A drone's wooden pusher propeller is clamped to the engine's 42 mm drive flange by four M5 screws on a 29 mm circle. Their heads, 8.5 mm across, must not sink into the wood, so a part is needed between heads and propeller. The beech hub is 26 mm thick, and its flat face is about 37 mm wide.

On the centre a 9.8 mm stub of the crankshaft stands 4 mm proud of the wood. The engine gives 5 N m on average, but a two-stroke's pulses reach some 20 N m, and friction between flange and wood should carry them. It runs at 7,500 rpm in rain and exhaust oil. Quantity: 200 a year.

Friction has to carry 20 N m at a radius of 14.5 mm, or 1.4 kN. At a coefficient of 0.25 the screws must clamp with 5.5 kN. Spread over a disc of 42 mm, less its holes and the slivers that overhang the hub's flat face, that is 5.5 kN on 1,150 mm², or 4.8 MPa, which beech bears across the grain. The disc is as wide as the drive flange, so the wood is gripped alike on both faces.

I take 4.76 mm of 6061-T6. It is stiff enough to spread the load from four heads, light on a fast shaft, and thicker than the 4 mm by which the stub stands out. The centre hole is 10.4 mm and the screw holes 5.4 mm, so the propeller's own bore does the centring. The disc is laser-cut, tumbled so that no burr bites the wood, and anodised against the wet.

The model, in FreeCAD:

```python
"""Pusher washer."""

import math

import FreeCAD as App
import Part
from FreeCAD import Vector

SIDES = (1, -1)
PUSHER_BORE = 10
PUSHER_PCD = 29
WASHER_D = 42
MOUNT_T = 4.76


def corners(width, length, centre=(0, 0)):
    return [(centre[0] + a * width / 2, centre[1] + b * length / 2) for a in SIDES for b in SIDES]


def bolt_circle(pcd):
    return corners(pcd / math.sqrt(2), pcd / math.sqrt(2))


d = WASHER_D
t = MOUNT_T
centre = PUSHER_BORE + 0.4
pcd = PUSHER_PCD
hole = 5.4

washer = Part.makeCylinder(d / 2, t)
holes = [Part.makeCylinder(centre / 2, t)]
for x, y in bolt_circle(pcd):
    holes.append(Part.makeCylinder(hole / 2, t, Vector(x, y, 0)))

result = washer.cut(holes)
Part.show(result)
```
